The outer shell of a toy robot's fixed, bent left leg; 60,000 a year. Datum: the knee axis at the leg's seam, with u rearward, v up, z outward, in mm.
- Inner half: meets it at z = 0. Its 4.4 mm bosses at (30, 25), (49, 35) and (22, −33) end at z = −8 and take 2.2 mm screws from outside.
- Deck under the foot: v = −50.4 − 0.085u.
- Hose: its 4.2 mm neck enters on the seam at (56, 10), leaning 21.5° forward.
- Thigh pad, 57 × 45: hook (12.9, 17), 2.8 mm peg (58, 24), 2.2 mm screw (61, 42).
- Shin pad, 33 × 26: hooks (12.8, −39) and (41.6, −46).
- Knee cap, 20.4 across: hooks at v = ±8.6.
- All hooks are 3.6 wide and catch 7 below their seat.
- Load: 5.2 N·m fore and aft at the knee, shared with the inner half.

The three bosses end 8 mm inside the other half, so this shell has to reach them. Its screw wells stand across the seam to z = −9 and fit over the bosses' ends, which also locates the halves. The wells open under the thigh and shin pads, which hide these screws.

I mould it in ABS as a half shell, pulled straight outward, with 1.5 mm walls and 1.5° draft. The thigh's flat lies at z = 9.5 and the shin's at 11.5. Each has a recess 0.5 mm deep for its pad, and the knee has one of 1.4 mm for the cap. Behind each hook window a sleeve runs 7 mm inward, and the barb catches on its end.

The knee is the narrowest section. Even if this half bore the whole 5.2 N·m, its side walls, some 28 mm apart and 13 mm² each, would see 5,200/28/13 = 14 MPa. ABS carries that easily.

The model, in build123d:

```python
"""Left leg outer."""

import math
from functools import cache, reduce
from itertools import accumulate
from build123d import *

WALL = 1.5
DRAFT = 1.5
RIB_DRAFT = 0.6
FIT = 0.1  # play a side where mouldings nest
RECESS, RECESS_GAP = 0.5, 0.8  # under trim: depth, and the gap round it
HOOK_W = 3.6
HOOK_T = 1.25
HOOK_L = 7
BARB = 0.65
SCREW_D, PILOT_D, CLEAR_D, BOSS_D = 2.2, 1.8, 2.5, 4.4  # thread-forming screws
WELL_D, WELL_WALL, WELL_SEAT, SPIGOT = 5.0, 1.2, 3.0, 1.0  # the wells in which their heads sit
LEG_JOINT = -9
TYRE_R = 38.5
LEG_X, KNEE_Y, KNEE_Z = 57.5, 22.5, 118
TORSO_Y, TORSO_Z = 78, 200
DECK_Z = 28
DECK_SLOPE = -0.085
PAD_RISE = 3
KNEE_R, KNEE_END_R, KNEE_IN, KNEE_BAND, KNEE_OUT, KNEE_CAP_R, KNEE_RECESS = 17, 12.3, -24.2, -11.5, 11.8, 10.2, 1.4
THIGH = [(-1, 9), (1, 19), (7, 33), (16, 46), (26, 54.5), (41, 59.3), (58, 60), (70, 54), (75.5, 41), (72, 24.5), (58, 10), (41, 3), (24, -1), (9, -4), (1, 0)]
THIGH_INNER = [(3, 11), (5.5, 18), (11, 28), (19, 37), (27, 43), (35, 45.5), (43, 45.5), (48, 43), (50, 39), (47, 33), (39, 26), (29, 18.5), (19, 11.5), (11, 6), (6, 6)]
THIGH_INSERT = [(11.5, 17), (13, 24), (18.5, 31), (26.5, 39), (35, 46), (44, 51.5), (55, 53), (64, 48.5), (68.5, 38.5), (65.5, 26.5), (54, 15), (40, 9.3), (28, 7.6), (19.5, 8.5), (14, 11.5)]
THIGH_DEPTH, THIGH_SLOPE, THIGH_PLATEAU = -15.5, -0.38, 9.5
SHIN = [(2, -6), (-0.5, -16), (-1, -28), (1.5, -43), (5.5, -60), (15, -72), (32, -76), (50, -72), (56, -60), (49.5, -39), (38, -22), (23, -7), (11, -2)]
SHIN_INSERT = [(13.5, -27), (11, -33), (10.6, -41), (12.3, -47), (19, -48.6), (30, -49.6), (39, -50.4), (44, -48.5), (43, -43), (38.5, -35.5), (31.5, -28.5), (24.5, -24.5), (18.5, -24)]
SHIN_INNER, SHIN_OUTER, SHIN_PLATEAU = -19.5, 9, 11.5
THIGH_HOOKS, THIGH_PEG, THIGH_SCREW, SHIN_HOOKS, KNEE_HOOK = [(12.9, 17, 180)], (58, 24), (61, 42), [(12.8, -39, 180), (41.6, -46, 0)], 8.6
LEG_SCREWS = [(30, 25), (49, 35), (22, -33)]
HOSE_FOOT = 82.5
HOSE_LEAN = 21.5
HOSE_L = 72
HOSE_PEG = 4.2
WAIST = [(0, -53.6), (12, -53.5), (23, -52.6), (32, -48), (36.8, -37.5), (38.3, -22), (38.6, 0), (38.3, 20), (33, 32), (16, 35), (0, 35)]
WAIST_FACE = [(0, -45), (9, -44.6), (17.5, -43), (25.5, -39), (30, -31), (32.5, -19), (33, 0), (32.5, 17), (28, 26), (14, 29), (0, 29)]
WAIST_DEPTH = 34
WAIST_BACK = -21
PEG_D = 3


def both(half):
    """A whole outline from its right half, given from the middle to the middle."""
    return [*half[1:], *((-u, v) for u, v in half[-2:0:-1]), half[0]]


def knots(points):
    return [0, *accumulate(math.dist(a, b) ** 0.75 for a, b in zip(points, [*points[1:], points[0]]))]


def slopes(points, spacing):
    """The tangents of the closed spline through points."""
    spline = Edge.make_spline([Vector(*p) for p in points], periodic=True, parameters=spacing).geom_adaptor()
    return [Vector(spline.DN(t, 1)) for t in spacing]


def loop(points, spacing):
    """The closed spline through points, in two edges."""
    ring, ways, middle = [Vector(*p) for p in (*points, points[0])], slopes(points, spacing), len(points) // 2
    return Wire([Edge.make_spline(ring[a:b + 1], [ways[a], ways[b]], parameters=spacing[a:b + 1], scale=False) for a, b in ((0, middle), (middle, len(points)))])


def inset(points, by):
    """The smooth outline through points, moved inward."""
    way = math.copysign(1, sum(a[0] * b[1] - b[0] * a[1] for a, b in zip(points, [*points[1:], points[0]])))
    return [(u - way * by * t.Y / t.length, v + way * by * t.X / t.length) for (u, v), t in zip(points, slopes(points, knots(points)))]


def tapered(points, *levels):
    """Straight flanks through the outline at each (z, inset)."""
    return Solid.make_loft([loop([(u, v, z) for u, v in inset(points, by)], knots(points)) for z, by in levels], ruled=True)


def mound(base, top, z0, z1, wall=0.0, full=2.0, slope=(0, 0)):
    """A drafted body that rounds over from the outline base at z0 to a flat top at z1. full: 2 is elliptical, more is squarer.
    slope tilts the top along u and v. With wall: the room inside, open at the bottom."""
    way, spacing = math.copysign(1, z1 - z0), knots(base)
    start, end = z0 - way * 0.5 * (wall > 0), z1 - way * wall * math.hypot(1, *slope)
    lean = math.tan(math.radians(DRAFT)) * abs(z1 - z0)
    foot, head, crown = inset(base, wall), inset(base, wall + lean), inset(top, wall * 0.45)
    pull = (2 ** (-1 / full) - 0.5) / 0.375
    rows = []
    for to_head, to_crown, rise in ((0, 0, 0), (pull, 0, pull * 0.95), (pull, 1 - pull, 0.985), (0, 1, 1)):
        plan = [[f * (1 - to_head - to_crown) + h * to_head + c * to_crown for f, h, c in zip(*ends)] for ends in zip(foot, head, crown)]
        ring = [Vector(u, v, start + rise * (end - start + slope[0] * u + slope[1] * v)) for u, v in (*plan, plan[0])]
        ways = slopes(ring[:-1], spacing)
        rows.append([[a, a + p * ((t1 - t0) / 3), b - q * ((t1 - t0) / 3), b] for a, b, p, q, t0, t1 in zip(ring, ring[1:], ways, ways[1:], spacing, spacing[1:])])
    caps = [Face(Wire([Edge.make_bezier(*span) for span in row])) for row in (rows[0], rows[-1])]
    return Solid(Shell([*caps, *(Face.make_bezier_surface(list(net)) for net in zip(*rows))]))


def rounded(corners):
    """A flat face through (u, v) or (u, v, radius) corners."""
    face = Face(Wire.make_polygon([c[:2] for c in corners]))
    for u, v, radius in (c for c in corners if len(c) > 2 and c[2]):
        face = face.fillet_2d(radius, [face.vertices().sort_by_distance((u, v, 0))[0]])
    return face


def turned(profile, at=(0, 0, 0), along=(0, 0, 1)):
    """A solid of revolution from (radius, height) corners."""
    return Plane(at, z_dir=along).location * Solid.revolve(Plane.XZ * rounded(profile), 360, Axis.Z)


def pin(at, d, z0, z1, draft=0.0):
    """Round, d across at z0; a positive draft narrows it toward z1."""
    return turned([(0, z0), (d / 2, z0), (d / 2 - math.tan(math.radians(draft)) * abs(z1 - z0), z1), (0, z1)], (*at, 0))


def slab(u0, u1, v0, v1, z0, z1, draft=0.0, radius=0.0):
    """A block with these sides at z0; a positive draft narrows it toward z1."""
    def frame(z, by):
        corners = [(u0 + by, v0 + by), (u1 - by, v0 + by), (u1 - by, v1 - by), (u0 + by, v1 - by)]
        return Pos(0, 0, z) * rounded([(*c, radius) if radius else c for c in corners]).outer_wire()
    (u0, u1), (v0, v1) = sorted((u0, u1)), sorted((v0, v1))
    if not draft:
        return Solid.extrude(Face(frame(z0, 0)), (0, 0, z1 - z0))
    return Solid.make_loft([frame(z0, 0), frame(z1, math.tan(math.radians(draft)) * abs(z1 - z0))], ruled=True)


def united(bodies):
    return reduce(lambda whole, body: whole.fuse(body), bodies)


def blended(whole, body, radius, mode=Mode.ADD):
    """A body added to whole or taken from it, with a radius along the edges where the two meet."""
    shape = whole.fuse(body) if mode == Mode.ADD else whole.cut(body)
    return shape.fillet(radius, new_edges(whole, body, combined=shape)) if radius else shape


def on(at, z, way=1):
    """A piece at a point of an outline, with its own z along way; a screw's head is on that side."""
    return Pos(*at, z) * Rot(0, 0 if way > 0 else 180, 0)


def cut(*tools):
    add(list(tools), mode=Mode.SUBTRACT)


def boss(at, way, tip=0.0, d=BOSS_D):
    return pin(at, d, tip, tip + way * 50, -RIB_DRAFT)


def pilot(at, way, tip, depth, d=SCREW_D, clear=0.0):
    """For a thread-forming screw, with a lead-in. The screw passes freely through the first part, clear, of a long one."""
    lean, r = math.tan(math.radians(RIB_DRAFT)), d / SCREW_D * PILOT_D / 2
    mouth = d / 2 + (clear > 0) * FIT + clear * lean
    step = [(d / 2 + FIT, tip + way * clear)] if clear else []
    return turned([(0, tip - way), (mouth, tip - way), (mouth, tip), *step, (r, tip + way * (clear + 0.4)), (r - (depth - clear) * lean, tip + way * depth), (0, tip + way * depth)], (*at, 0))


def well(at, way, tip=0.0, d=WELL_D):
    return boss(at, way, tip, d + 2 * WELL_WALL)


def well_end(at, way, tip):
    """The part of a well that stands across the seam."""
    return pin(at, WELL_D + 2 * WELL_WALL, tip, way, -RIB_DRAFT)


def well_bore(at, way, tip=0.0, locates=True, d=WELL_D, clear=CLEAR_D):
    seat = tip + way * WELL_SEAT
    mouth = [(BOSS_D / 2 + 0.1, tip - way), (BOSS_D / 2 + 0.1, tip + way * SPIGOT), (clear / 2, tip + way * SPIGOT)] if locates else [(clear / 2, tip - way)]
    return turned([(0, tip - way), *mouth, (clear / 2, seat), (d / 2, seat), (d / 2 + 50 * math.tan(math.radians(RIB_DRAFT)), seat + way * 50), (0, seat + way * 50)], (*at, 0))


def hook_pair(reach, at=(0, 0)):
    """On opposite sides of a round cap."""
    return [(at[0], at[1] + s * reach, s * 90) for s in (1, -1)]


def at_hooks(places, body, seat=0.0):
    return [Pos(u, v, seat) * Rot(0, 0, turn) * body for u, v, turn in places]


def hook_way(grow, top, draft):
    half = HOOK_W / 2 + 2 * FIT + grow
    return slab(-HOOK_T - BARB - grow, 2 * FIT + grow, -half, half, -HOOK_L - (grow == 0) / 2, top, draft)


def hook_sleeves(places, seat):
    """Behind the wall on which the trim lies; the barbs catch on their ends."""
    return at_hooks(places, hook_way(1.2, 0.5, -RIB_DRAFT), seat)


def hook_windows(places, seat):
    return at_hooks(places, hook_way(0, 1, RIB_DRAFT), seat)


def recess(outline, face):
    return tapered(outline, (face - RECESS, 0.3 - RECESS_GAP), (face + 0.6, -0.3 - RECESS_GAP))


def deck(v, rise=0.0):
    return DECK_Z + rise + DECK_SLOPE * v


@cache
def waist_skin(way, wall=0.0):
    return mound(both(WAIST), both(WAIST_FACE), 0, WAIST_DEPTH if way > 0 else WAIST_BACK, wall, 3 if way > 0 else 2.3)


def sole(u):
    """Where the shin stands on the base."""
    return TYRE_R + deck(u + KNEE_Y, PAD_RISE) - KNEE_Z


def under_sole(lift=0.0, draft=0.0):
    corners = [(-40, sole(-40) + lift), (140, sole(140) + lift), (140, -120), (-40, -120)]
    way = Vector(0, math.tan(math.radians(draft)), 1)
    return Solid.extrude(Pos(way * -80) * rounded(corners), way * 120)


HIP_U = TORSO_Y - KNEE_Y


@cache
def leg_skin(way, wall=0.0):
    """way: 1 the outer half of the left leg, -1 its inner half."""
    low, r, end_r = -way * 0.5 * (wall > 0), KNEE_R - wall, KNEE_END_R - wall * 0.8
    if way > 0:
        end = KNEE_OUT - wall * 2
        bodies = [mound(THIGH, inset(THIGH_INSERT, -4.3), 0, THIGH_PLATEAU - 2.5, wall, 1.8), turned([(0, low), (r - 0.5, low), (end_r, end), (0, end)]),
                  mound(SHIN, inset(SHIN, 3.5), 0, SHIN_OUTER, wall, 2.2), tapered(THIGH_INSERT, (1.5, wall - 4.4), (THIGH_PLATEAU - wall, wall * 0.8 - 2)),
                  tapered(SHIN_INSERT, (1.5, wall - 5), (SHIN_PLATEAU - wall, wall * 0.8 - 2))]
        return united(bodies) - under_sole(0.02 + wall, 0.7)
    end, band = KNEE_IN + wall * 2, KNEE_BAND + wall * 0.3
    knee = turned([(0, low), (r, low), (r - 0.2, band), (r - 0.8, band - 0.4), (end_r, end, wall / 2), (0, end)])
    hips = Plane((HIP_U, TORSO_Z - KNEE_Z, -LEG_X), (0, 0, 1), (-1, 0, 0)).location * united([waist_skin(w, -0.25 - wall) for w in (1, -1)])
    thigh = blended(mound(THIGH, THIGH_INNER, 0, THIGH_DEPTH, wall, 1.8, (THIGH_SLOPE, 0)), hips, wall / 2, Mode.SUBTRACT)
    shin = blended(mound(SHIN, inset(SHIN, 1.8), 0, SHIN_INNER, wall, 5), under_sole(wall, -0.7 * (wall > 0)), wall / 2, Mode.SUBTRACT)
    return united([thigh, knee, shin])


HOSE = Pos(HOSE_FOOT, sole(HOSE_FOOT)) * Rot(0, 0, HOSE_LEAN) * Rot(-90, 0, 0)  # the hose as the leg sees it


def at_knee(face, bodies):
    """Placed on the floor of the recess in an end of the knee."""
    return [on((0, 0), face - math.copysign(KNEE_RECESS, face), face) * body for body in bodies]


def knee_recess(face):
    return at_knee(face, [pin((0, 0), 2 * (KNEE_CAP_R + FIT), 0, KNEE_RECESS + 1)])[0]


def hose_hole():
    return HOSE * pin((0, 0), HOSE_PEG + 0.15, HOSE_L - 4, HOSE_L + 6)


@cache
def make_left_leg_outer():
    trim = (THIGH_HOOKS, THIGH_PLATEAU - RECESS), (SHIN_HOOKS, SHIN_PLATEAU - RECESS)
    with BuildPart() as room:
        add(leg_skin(1, WALL))
        cut(*(well(at, 1, LEG_JOINT) for at in LEG_SCREWS), boss(THIGH_SCREW, 1, 2), *(sleeve for pad in trim for sleeve in hook_sleeves(*pad)), *at_knee(KNEE_OUT, hook_sleeves(hook_pair(KNEE_HOOK), 0)))
    with BuildPart() as shell:
        add(leg_skin(1))
        cut(room.part)
        add([well_end(at, 1, LEG_JOINT) for at in LEG_SCREWS])
        cut(recess(THIGH_INSERT, THIGH_PLATEAU), recess(SHIN_INSERT, SHIN_PLATEAU), knee_recess(KNEE_OUT))
        cut(*(well_bore(at, 1, LEG_JOINT) for at in LEG_SCREWS), pilot(THIGH_SCREW, -1, THIGH_PLATEAU - RECESS, 6), pin(THIGH_PEG, PEG_D, THIGH_PLATEAU - 3, THIGH_PLATEAU + 1), hose_hole())
        cut(*(window for pad in trim for window in hook_windows(*pad)), *at_knee(KNEE_OUT, hook_windows(hook_pair(KNEE_HOOK), 0)))
    return shell.part


result = make_left_leg_outer()
```
